This is the floor of a 1.2 kg indoor rover. Datum: mid-axle, x left, y aft, in mm.

- Tyres fill x = 53.5 to 79.5 on each side, to y = ±32.5. The plate should meet furniture first.
- Gearboxes press on its underside, each hung by two 3 x 12 tabs at x = ±27 and ±49, y = 20.
- Encoder discs, 26 across, turn at x = ±21.7, y = 0, 11.5 below the underside. Their sensors' legs need 13 x 6; M3 at (±10.7, 0).
- M6 columns: (±23, -58), (±25, 92), (-28, 57).
- M3: caster (±14.5, 102.5 and 125.5). 2.9 tapping screws: battery (-14, 89), (25, 61); amplifier (37, 56.5), (44.5, 56.5).
- M2: converter (40, -38), (-16, -38), (±13, -8).
- Motor leads rise near (±14, 44), and two amplifier leads at (40, 63.5), 1.6 thick, and (41.5, 95), 1.8 thick.

Students will add sensors. Twenty a year.

Nearly everything here is a hole in one plane, so I laser-cut it from 3 mm acrylic, leaving the masking paper on. Extra slots and spare M3 holes for the students' sensors then need no extra setup.

The body is 100 wide, which leaves 3.5 mm to each tyre. Ahead of the wheels it spreads to 160, so the wings shield the full width of the tyres, with 0.5 mm to spare on each side. At 156 they would stop 1.5 mm short on each side, and a wall or chair leg that only grazes the rover would meet the tyre first.

Each encoder disc reaches 13 mm above its axis, or 1.5 mm into the plate. A cross-shaped window clears the disc lengthways and the sensor's legs crossways. The inner tabs get closed slots. The outer ones fall on the plate's edge, so theirs are open notches.

Between wheels and caster, the section at the axle is the narrowest, with 63.6 mm left between openings. Driving forward, the caster's roller stands 13 mm behind its pivot, or 127 mm from the axle. Even with all 12 N halfway there, 12 x 127 / 4 = 381 N mm gives 4.0 MPa, which is low for acrylic.

The model, in CadQuery:

```python
"""Chassis plate; z = 0 is its underside, 11.5 above the axle."""

import cadquery as cq


def pairs(*spots):
    """Each spot and its twin across the centre line."""
    return [(side * x, y) for x, y in spots for side in (1, -1)]


def about(centre, spots):
    return [(centre[0] + x, centre[1] + y) for x, y in spots]


m2_hole = 2.4
m3_hole = 3.2
m6_hole = 6.4
case_x = 38
case_w = 19
fix_x = 20
disc_z = -16.3
plate_t, plate_w = 3, 100
wing_x, wing_y, wing_bulge, nose_corner, nose_y = 80, -45.5, (67.5, -62.5), (50, -74), -82  # the wings reach 0.5 past the tyres
tail_corner_y, tail_y = 122, 132
nose_hole = ((0, -48.5), 18)
tab_w = 12
tab_play = 0.4
tab_x = (case_x - case_w / 2 - plate_t, case_x + case_w / 2)
fork_x = case_x + disc_z
fork_ear = 11
fork_screws = pairs((fork_x - fork_ear, 0))
spare_holes = pairs((66, -51), (62, -61), (56, -66), (50, -69.5), (8, -77), (43, -30), (25, -23), (45, 68), (21, 115), (44, 117), (28, 123), (6, 127)) + [(0, -15), (0, 0), (0, 15)]
lead_slots, lead_way = pairs((14, 44)), (40, 63.5)
caster_y = 114
caster_holes = pairs((14.5, -11.5), (14.5, 11.5))
front_columns, tall_columns = pairs((23, -58)), pairs((25, 92))
short_column = (-28, 57)  # its bolt's head stands clear behind the right motor
rear_columns = [*tall_columns, short_column]
converter_at = (12, -24.5)
converter_holes = [*pairs((28, -13.5)), (-25, 16.5), (1, 16.5)]
holder_screws = [(37, 56.5), (44.5, 56.5)]
pack_screws = [(-14, 89), (25, 61)]

half = plate_w / 2
plate = (
    cq.Workplane("XY")
    .moveTo(0, nose_y)
    .threePointArc((nose_corner[0] / 2, nose_y + 2), nose_corner)
    .threePointArc(wing_bulge, (wing_x, wing_y))
    .lineTo(half, wing_y)
    .lineTo(half, tail_corner_y)
    .threePointArc((half / 2, tail_y - 2.4), (0, tail_y))
    .mirrorY()
    .extrude(plate_t)
)
plate = (
    plate.edges("|Z")
    .edges(cq.selectors.BoxSelector((-half - 1, wing_y - 1, -1), (half + 1, wing_y + 1, plate_t + 1)))
    .fillet(3)
)
plate = plate.pushPoints([nose_hole[0]]).circle(nose_hole[1] / 2).cutBlind(plate_t)

# Slots and windows for sensors and cable ties
plate = plate.pushPoints([(0, -68)]).slot2D(78, 3.2).cutBlind(plate_t)
for side in (1, -1):
    plate = plate.pushPoints([(side * 50.5, -60)]).slot2D(22, 3.2, side * 35).cutBlind(plate_t)
plate = (
    plate.pushPoints(pairs((27, -47), (35, -47), (43, -47)))
    .rect(5, 8)
    .cutBlind(plate_t)
    .pushPoints(pairs((41.5, 79), (41.5, 87), (41.5, 95)))
    .rect(9, 4.5)
    .cutBlind(plate_t)
    .pushPoints([(0, 28)])
    .rect(10, 15)
    .cutBlind(plate_t)
    .pushPoints(lead_slots)
    .slot2D(14, 4.5)
    .cutBlind(plate_t)
)

# Crosses for the encoder discs and forks, slots and notches for the motor tabs
plate = (
    plate.pushPoints(pairs((fork_x, 0)))
    .rect(7, 20)
    .cutBlind(plate_t)
    .pushPoints(pairs((fork_x, 0)))
    .rect(13.4, 6.4)
    .cutBlind(plate_t)
    .pushPoints(pairs(*[(x + plate_t / 2, fix_x) for x in tab_x]))
    .rect(plate_t + tab_play, tab_w + tab_play)
    .cutBlind(plate_t)
)

plate = (
    plate.pushPoints(spare_holes + [lead_way] + fork_screws + pack_screws + holder_screws + about((0, caster_y), caster_holes))
    .circle(m3_hole / 2)
    .cutBlind(plate_t)
    .pushPoints(about(converter_at, converter_holes))
    .circle(m2_hole / 2)
    .cutBlind(plate_t)
    .pushPoints(front_columns + rear_columns)
    .circle(m6_hole / 2)
    .cutBlind(plate_t)
)

result = plate
```
